200,000 a year. Folding arm of a small quadcopter, carrying one geared rotor. Datum: rotor axis; x toward the fold axis, y away from the body, z up from the drive housing's underside; mm.

- Fold axis (74.5, -6), opening 125°. Body sockets of 7.62 below z 3.3 (2.3 deep) and above 10.3 (5 deep). The upper one narrows upward from its mouth, by 0.75° a side.
- Stops: shut, the body's edge from (60, -7.8) to (64, -8.9); open, a face at y 4.7, x 60 to 64.
- A sprung bump, tip radius 0.4, presses toward the fold axis from -y when shut, with 5 to 10 N. It must click shut and open.
- Motor 8 x 16, axis (8.25, 0), front face z 3.7, shaft down; it needs cooling air.
- Rotor shaft in two bushes, 3 x 2, bore 1.5. Hub underside z 21, its 3.3 stem down to 17.6.
- A separate cover closes the underside, but for air outlets at x 24 to 42. It hangs on a hook at the housing's outer end, and takes two pegs and two 1.4 x 5 tapping screws, at x 20 and 46. It steadies the motor's front end, and carries a landing leg with its tip at (-3, 0), z -28.
- A rotor guard fits on two lugs of 2.8, at (-9.2, ±4.7).
- Two leads with a plug 5.3 across pass hidden into the body.
- Lift: 0.45 N. The craft weighs 104 g, and lands on two such legs and two feet under its tail.

The gear mesh rules this part, so motor and rotor shaft sit in one stiff moulding. ABS holds those centres better than softer PP would. The motor's sleeve is a ring 8 mm long, whole but for a small arch for the leads, webbed to the bearing tower, with six ribs at 7.9 mm that grip the 8 mm can. Similar ribs at 2.95 mm hold the bushes, at 10 mm centres.

Only the can's upper half is gripped. Air enters by a slot in the roof and passes over the bare lower half, then out through the cover.

The beam is a channel 9.4 mm wide, open below, so the leads are laid in rather than threaded. They leave through the hinge, whose 7.5 mm trunnions have a 5.4 mm bore for the plug. Lift makes 0.45 × 75 = 34 N mm there, or about 3 N on each trunnion. The whole craft coming down on this arm's leg makes 1.02 × 78 = 80 N mm, or about 7.5 N on each, before any shock. So landing, not lift, sets the load on hinge and beam, and a drop test has still to prove them.

The barrel is 11 mm across, with two notches 1 mm deep. The bump rests on one flank of each, and so keeps pressing the arm against its stop.

CAD program (build123d, mm):

```python
"""Front left arm."""

import math
from types import SimpleNamespace
from build123d import *

WALL, STOUT_WALL = 0.9, 1.0  # the second where a wall is loaded or hard to fill
DRAFT = 0.75  # degrees
PLAY = 0.1  # between mouldings that move, a side
LEAD_IN = 0.3
SCREW_D = 1.4
LONG_SCREW = 5
PILOT_D = 1.12
BOSS_D = 3.2
MODULE = 0.3
PINION_TEETH = 10
WHEEL_TEETH = 45
MOTOR_X = MODULE * (PINION_TEETH + WHEEL_TEETH) / 2
MOTOR_D = 8
MOTOR_L = 16
MOTOR_H = 3.7
MOTOR_SEAT_L, SEAT_RIBS, SEAT_RIB_D = 8, 6, 0.8
MOTOR_CRUSH, BUSH_CRUSH = 0.1, 0.05  # the ribs of a seat stand so much closer than what they grip
BUSH_D = 3
BUSH_L = 2
BUSH_PROUD = 0.2
LOWER_BUSH_H, UPPER_BUSH_H, TOWER_D, HUB_WELL_D = 5.5, 15.5, 5, 4.2
POD_R = 10
NECK_X = 8.55
NECK_R = 6
POD_EDGE = 2.6
POD_TOP = 20.7
SNOUT_X, SNOUT_R = -6.3, 6.4
BROW_X, BROW_R, BROW_TOP, BROW_EDGE = -3.8, 7.2, 18, 2
POD_FLAT, TIP_SEAM, NECK_SEAM, SEAM_STEP_X, CUP_END = 11.2, 10.6, 7.9, 2, 12.3
BEAM_Y, SPINE_Y, SPINE_RISE = 4.7, 3.9, 4.1
BARREL_R, BARREL_H, BEAM_EDGE = 5.5, 7, 0.8
TRUNNION_D, TRUNNION_BORE = 7.5, 5.4  # the bore passes a motor's plug, 5.3 across its corners
WIRE_SLOT, BARREL_WALL = 2, 1.1
BUMP_R = 0.4
BUMP_CATCH = 0.45
NOTCH_FLANK, NOTCH_DEPTH, NOTCH_FLOOR = 55, 1, 0.6  # degrees, depth, and the width of its floor
LUG_AT = (10.4, 6.4)
LUG_D = 2.4
LUG_TOP = 14.7
LUG_PEG_D = 1.2
GUARD_LUG_AT, GUARD_LUG_D, GUARD_LUG_TOP = (-9.2, 4.7), 2.8, 16.1
HOOK_W = 3.6
HOOK_END = 5.7
BARB = 0.8
CATCH_H = 8
COVER_SCREWS = (20, 46)
ROOF_VENT = (4.4, 11.2, 2)
VENTS, VENT_Y, VENT_L = (24.5, 29.5, 34.5), -1.9, 3.4
SHOULDER_LINE = [(54, 12.7, 14), (36, 13, 60), (CUP_END + PLAY, 14.2)]  # top of the beam's side, from the root's ramp to the pod
SPINE = [(10, 13), (19, 12.8), (29, 12.3), (39, 11.7), (47, 11.2), (52, 10.3), (55.5, 8), (58, 5.2)]  # x, height of the centre of its ellipse
RAMP_X = 58.5
FRONT = SimpleNamespace(hinge=(25, -17.5), heading=0, opens=125, level=28, pivot=(74.5, -6), keel=1.4, root=3.3, step=(53.5, 59), inner=(46, 20),
                        outer=(64.3, 14), trunnions=(2.3, 5), leg=True)


def outline(corners):
    """A face from its corners, (x, y) or (x, y, radius), anticlockwise."""
    turns = []
    for before, corner, after in zip([corners[-1], *corners], corners, [*corners[1:], corners[0]]):
        p, radius = Vector(corner[:2]), corner[2] if len(corner) > 2 else 0
        u, v = (Vector(before[:2]) - p).normalized(), (Vector(after[:2]) - p).normalized()
        reach = radius / math.tan(math.radians(u.get_angle(v)) / 2) if radius else 0
        turns.append((p + u * reach, -u, p + v * reach))
    return joined(turns)


def joined(turns):
    """A face from arcs (start, heading, end), with a straight line from each to the next."""
    edges = []
    for (start, heading, end), (following, _, _) in zip(turns, [*turns[1:], turns[0]]):
        if (end - start).length > 1e-6:
            edges.append(Edge.make_tangent_arc(start, heading, end))
        edges.append(Edge.make_line(end, following))
    return Face(Wire(edges))


def tangent(a, b):
    """The straight run of a belt from circle a to circle b, each (x, y, radius); a negative radius lies outside the belt."""
    span = Vector(b[:2]) - Vector(a[:2])
    angle = math.atan2(span.Y, span.X) - math.asin((b[2] - a[2]) / span.length)
    left = Vector(-math.sin(angle), math.cos(angle))
    return Vector(a[:2]) - left * a[2], Vector(b[:2]) - left * b[2]


def belt(circles):
    """The face inside a belt laid anticlockwise round circles."""
    runs = [tangent(a, b) for a, b in zip(circles, [*circles[1:], circles[0]])]
    return joined([(end, end - start, following) for (start, end), (following, _) in zip([runs[-1], *runs], runs)])


def whole(half):
    """The corners of a symmetric outline from those of its +x half."""
    return [*half, *[(-c[0], *c[1:]) for c in reversed(half) if c[0]]]


def block(x0, x1, y0, y1, radius=0):
    return outline([(x0, y0, radius), (x1, y0, radius), (x1, y1, radius), (x0, y1, radius)])


def straight(face, z0, z1):
    return Solid.extrude(Pos(0, 0, z0) * face, (0, 0, z1 - z0))


def drafted(face, z0, z1, widest=None, angle=DRAFT):
    """The face drawn from z0 to z1, its sides leaning in on either side of the level where it has its true size."""
    widest = z0 if widest is None else widest
    halves = []
    for low, high in [(z0, widest), (widest, z1)] if z0 < widest < z1 else [(z0, z1)]:
        prism = straight(face, low, high)
        sides = [f for f in prism.faces() if abs(f.normal_at().Z) < 0.5]
        halves.append(prism.draft(sides, Plane.XY.offset(widest), angle if low >= widest else -angle))
    return halves[0].fuse(halves[1]) if halves[1:] else halves[0]


def across(face, plane, reach=60):
    """A side view drawn through to both sides of its plane."""
    return Solid.extrude(plane.offset(-reach) * face, plane.z_dir * 2 * reach)


def turned(at, profile):
    """A round solid standing at (x, y), from its (diameter, z) steps."""
    section = outline([(0, profile[0][1]), *[(d / 2, z) for d, z in profile], (0, profile[-1][1])])
    return Pos(*at) * Solid.revolve(Plane.XZ * section, 360, Axis.Z)


def post(at, d, tip, root):
    """A drafted post or core pin, d across at its tip."""
    return turned(at, [(d, tip), (d + 2 * abs(root - tip) * math.tan(math.radians(DRAFT)), root)])


def peg(at, d, tip, root):
    """A plain peg with a lead-in at its tip."""
    return turned(at, [(d - 2 * LEAD_IN, tip), (d, tip + math.copysign(LEAD_IN, root - tip)), (d, root)])


def seat(at, d, mouth, floor):
    """A plain hole with a lead-in at its mouth."""
    return turned(at, [(d + 2 * LEAD_IN, mouth), (d, mouth + math.copysign(LEAD_IN, floor - mouth)), (d, floor)])


def socket(at, d, mouth, floor):
    """A drafted hole, d across at its floor, with a lead-in at its mouth."""
    wide = d + 2 * abs(floor - mouth) * math.tan(math.radians(DRAFT))
    return turned(at, [(wide + 2 * LEAD_IN, mouth), (wide, mouth + math.copysign(LEAD_IN, floor - mouth)), (d, floor)])


def pilot(at, mouth, floor):
    return turned(at, [(SCREW_D, mouth), (PILOT_D + PLAY / 2, mouth + math.copysign(LEAD_IN, floor - mouth)), (PILOT_D - PLAY / 2, floor)])


def pair(*shapes, plane=Plane.YZ):
    return [*shapes, *[s.mirror(plane) for s in shapes]]


def arm_circles(arm, wall=0.0, barrel_wall=0.0, start=CUP_END + PLAY):
    """The beam, its flare and the barrel in plan."""
    (inner_x, inner_r), (outer_x, outer_r) = arm.inner, arm.outer
    return [(start, wall - BEAM_Y, 0), (inner_x, -BEAM_Y - inner_r, -inner_r - wall), (*arm.pivot, BARREL_R - barrel_wall),
            (outer_x, BEAM_Y - outer_r, outer_r - wall), (start, BEAM_Y - wall, 0)]


def pod_plan(wall=0.0):
    return belt([(0, 0, POD_R - wall), (NECK_X, 0, NECK_R - wall)])


def cup_plan(wall=0.0):
    return belt([(SNOUT_X, 0, SNOUT_R - wall), (0, 0, POD_R - wall), (NECK_X, 0, NECK_R - wall), (0, 0, POD_R - wall)])


def brow(wall=0.0):
    """The bulge of the pod over its snout, or with a wall its hollow."""
    bulge = post((BROW_X, 0), 2 * (BROW_R - wall - PLAY), BROW_TOP - wall, NECK_SEAM)
    return bulge.fillet(BROW_EDGE - wall, bulge.edges().group_by(Axis.Z)[-1])


def under_seam(rise=0.0):
    """All that lies under the seam between the pod, which houses the drive, and the cover."""
    return across(outline([(-30, -40), (30, -40), (30, NECK_SEAM + rise), (SEAM_STEP_X + 1, NECK_SEAM + rise), (SEAM_STEP_X, TIP_SEAM + rise),
                           (-30, TIP_SEAM + rise)]), Plane.XZ)


def keel_line(arm, rise=0.0, start=CUP_END + PLAY):
    """The underside of a beam from the pod to past the hinge, seen from the side."""
    return [(start, arm.keel + rise), (arm.step[0], arm.keel + rise), (arm.step[1], arm.root + rise), (90, arm.root + rise)]


def spine(wall):
    return Solid.make_loft([Wire([Edge.make_ellipse(SPINE_RISE - wall, SPINE_Y - wall, Plane((x - wall * 0.6, 0, z), (0, 0, 1), (1, 0, 0)))])
                            for x, z in SPINE])


def beam(arm, wall=0.0):
    """The beam and its root, or with a wall the room inside, which is open below."""
    top, start = arm.root + BARREL_H, CUP_END + PLAY - 3 * bool(wall)
    knee_x, _, knee_r = SHOULDER_LINE[1]
    ramp = [(RAMP_X, top), *SHOULDER_LINE[:-1]] if arm is FRONT else [(knee_x, top, knee_r)]  # the second is for a rear arm, not built here, whose root lies as high as its beam
    shoulder = [(90, top), *ramp, (start, SHOULDER_LINE[-1][1])]
    side = [(start, -1), (90, -1)] if wall else keel_line(arm)
    side += [(x - wall * 0.3 * (40 < x < 90), z - wall, *r) for x, z, *r in shoulder]
    plan = belt(arm_circles(arm, wall, BARREL_WALL * bool(wall), start - 1))
    body = (leaning(plan, arm.root) & across(outline(side), Plane.XZ)).solid()
    if wall:
        return body
    rim = [e for f in body.faces() if f.normal_at().Z > 0.5 for e in f.edges()]
    return body.fillet(BEAM_EDGE, [e for e in rim if rim.count(e) == 1 and e.center().X > start + 0.1])


def leaning(plan, level):
    """A plan drawn through the whole height of a beam, narrowing upward, true to size at that level."""
    prism = straight(plan, -2, 16)
    return prism.draft([f for f in prism.faces() if abs(f.normal_at().Z) < 0.5], Plane.XY.offset(level), DRAFT)


def ribbed(at, bore, d, crush, mouth, floor):
    """A bore with straight crush ribs that grip a round of diameter d."""
    lead = math.copysign(min(1, abs(floor - mouth) / 4), floor - mouth)
    rib = turned(((d - crush + SEAT_RIB_D) / 2, 0), [(SEAT_RIB_D - 2 * LEAD_IN, mouth), (SEAT_RIB_D, mouth + lead), (SEAT_RIB_D, floor)])
    return Pos(*at) * (bore((0, 0), d + 2 * PLAY, mouth, floor) - [Rot(0, 0, 360 * (k + 0.5) / SEAT_RIBS) * rib for k in range(SEAT_RIBS)])


def detent_notch(way):
    """On +x of the hinge. The bump rests on the flank toward way * y, which it must climb to let the arm leave its stop."""
    flank, floor, out = math.radians(NOTCH_FLANK), BARREL_R - NOTCH_DEPTH, BARREL_R + 0.5
    touch = BARREL_R - BUMP_CATCH + BUMP_R * (1 - math.cos(flank))
    foot, spread = BUMP_R * math.sin(flank) - (touch - floor) / math.tan(flank), (out - floor) / math.tan(flank)
    corners = [(floor, foot - NOTCH_FLOOR), (out, foot - NOTCH_FLOOR - spread), (out, foot + spread), (floor, foot)]
    return outline([(x, way * y) for x, y in corners[::way]])


def slot_heading(arm):
    """From the hinge toward the middle of the beam."""
    return math.degrees(math.atan2(-arm.pivot[1], -13))


arm = FRONT

top, ceiling = arm.root + BARREL_H, POD_TOP - STOUT_WALL
motor, tower_foot, barrel = (MOTOR_X, 0), LOWER_BUSH_H + BUSH_PROUD, Pos(*arm.pivot) * Rot(0, 0, slot_heading(arm))
with BuildPart() as pod:
    add(drafted(pod_plan(), NECK_SEAM, POD_TOP))
    fillet(pod.edges().group_by(Axis.Z)[-1], POD_EDGE)
    add(brow())
    add(straight(cup_plan(PLAY) & block(PLAY / 2 - POD_FLAT, -2, -POD_R, POD_R), TIP_SEAM, TIP_SEAM + WALL))
    add(under_seam(), mode=Mode.SUBTRACT)
    add(pair(turned(GUARD_LUG_AT, [(GUARD_LUG_D, TIP_SEAM), (GUARD_LUG_D - 0.15, GUARD_LUG_TOP - 0.4), (GUARD_LUG_D - 0.9, GUARD_LUG_TOP)]),
             plane=Plane.XZ))  # lugs for a rotor guard
with BuildPart() as room:
    add(drafted(pod_plan(WALL), NECK_SEAM - 1, ceiling))
    fillet(room.edges().group_by(Axis.Z)[-1], POD_EDGE - WALL)
    add([beam(arm, STOUT_WALL), spine(STOUT_WALL), brow(WALL)])
    # bearing tower, motor sleeve and the web between them, screw bosses, and the solid back of the barrel
    sleeve_foot, well_floor = ceiling - MOTOR_SEAT_L, UPPER_BUSH_H + BUSH_L - BUSH_PROUD
    add(barrel * drafted(block(-8, 1, -14, 14), arm.root, top, top), mode=Mode.SUBTRACT)
    add([post((0, 0), TOWER_D, tower_foot, POD_TOP), post((0, 0), HUB_WELL_D + 2 * WALL + PLAY, well_floor - WALL, POD_TOP),
         post(motor, MOTOR_D + 2.5, sleeve_foot, POD_TOP),
         drafted(block(MOTOR_X, NECK_X + NECK_R + 0.5, -7.3, 7.3), sleeve_foot, POD_TOP, POD_TOP),
         drafted(block(0, MOTOR_X, -1.8, 1.8), sleeve_foot, POD_TOP, POD_TOP),
         *[post((x, 0), BOSS_D, arm.keel + 2.3, POD_TOP) for x in COVER_SCREWS]], mode=Mode.SUBTRACT)
with BuildPart() as shell:
    add([pod.part, beam(arm), spine(0) - across(outline([(0, -9), (90, -9), (90, top - 1), (0, top - 1)]), Plane.XZ)])
    add(room.part, mode=Mode.SUBTRACT)
    add(post((0, 0), TOWER_D, tower_foot, TIP_SEAM + 1))
    arch = outline(whole([(WIRE_SLOT / 2, -0.1), (WIRE_SLOT / 2, 2, 0.8)]))
    # the well for the hub's stem, seats for the bushes and the motor, and the duct for its leads
    add([socket((0, 0), HUB_WELL_D, POD_TOP, well_floor), ribbed((0, 0), seat, BUSH_D, BUSH_CRUSH, well_floor, UPPER_BUSH_H),
         ribbed((0, 0), seat, BUSH_D, BUSH_CRUSH, tower_foot, LOWER_BUSH_H + BUSH_L), post((0, 0), 2, UPPER_BUSH_H, LOWER_BUSH_H + BUSH_L),
         ribbed(motor, socket, MOTOR_D, MOTOR_CRUSH, sleeve_foot, ceiling),
         drafted(block(MOTOR_X, MOTOR_X + MOTOR_D / 2 + 1.1, -WIRE_SLOT / 2, WIRE_SLOT / 2), sleeve_foot, MOTOR_H + MOTOR_L - 1.1),
         Pos(MOTOR_X + 5, 0, sleeve_foot) * across(arch, Plane.YZ, 2.5),
         *[pilot((x, 0), arm.keel + 2.3, arm.keel + 2.3 + LONG_SCREW) for x in COVER_SCREWS]], mode=Mode.SUBTRACT)
    # the rotor's wash enters the roof on both sides of the sleeve, which is a ring, whole but for the leads' arch, so that it holds the gears' centres
    with BuildSketch(Plane.XY.offset(ceiling)):
        with Locations((ROOF_VENT[0], 0)):
            SlotOverall(*ROOF_VENT[1:], rotation=90)
    extrude(amount=2, mode=Mode.SUBTRACT)
    # ribs whose pegs locate the cover, and the hook that it hangs on
    add(pair(turned(LUG_AT, [(LUG_D, NECK_SEAM), (LUG_D - 0.2, LUG_TOP - 0.6), (LUG_D - 1.2, LUG_TOP)]),
             peg(LUG_AT, LUG_PEG_D, NECK_SEAM - 2, NECK_SEAM), plane=Plane.XZ))
    hook = [(PLAY / 2 - POD_FLAT, TIP_SEAM), (-POD_FLAT, CATCH_H - 0.05), (-POD_FLAT - BARB, CATCH_H - 0.05), (-POD_FLAT - BARB, CATCH_H - 0.6),
            (-POD_FLAT, HOOK_END), (WALL - POD_FLAT, HOOK_END), (STOUT_WALL - POD_FLAT, TIP_SEAM)]
    add(across(outline(hook), Plane.XZ, HOOK_W / 2))
    # hollow trunnions, the slot that lets the leads in, and the detent's notches for shut and open
    low, high = arm.root - arm.trunnions[0], top + arm.trunnions[1]
    foot, tip = (TRUNNION_D - 2 * (length - LEAD_IN) * math.tan(math.radians(angle)) for length, angle in zip(arm.trunnions, (0.55, DRAFT)))
    add(turned(arm.pivot, [(foot - 2 * LEAD_IN, low), (foot, low + LEAD_IN), (TRUNNION_D, arm.root), (TRUNNION_D + 0.16, top - STOUT_WALL),
                           (TRUNNION_D, top), (tip, high - LEAD_IN), (tip - 2 * LEAD_IN, high)]))
    add(turned(arm.pivot, [(TRUNNION_BORE, high), (TRUNNION_BORE + 0.26, low)]), mode=Mode.SUBTRACT)
    add(barrel * drafted(block(0, TRUNNION_D / 2 + 0.4, -WIRE_SLOT / 2, WIRE_SLOT / 2), low, top - STOUT_WALL), mode=Mode.SUBTRACT)
    for angle, way in ((arm.heading - 90, 1), (arm.heading - 90 + arm.opens, -1)):
        add(Pos(*arm.pivot) * Rot(0, 0, angle) * drafted(detent_notch(way), arm.root, top, arm.root, -DRAFT), mode=Mode.SUBTRACT)
    with BuildSketch(Plane.XY.offset(top - 0.5)):
        with Locations(*[(x, VENT_Y) for x in VENTS]):
            SlotOverall(VENT_L, 1)
    extrude(amount=8, mode=Mode.SUBTRACT)

result = shell.part
```
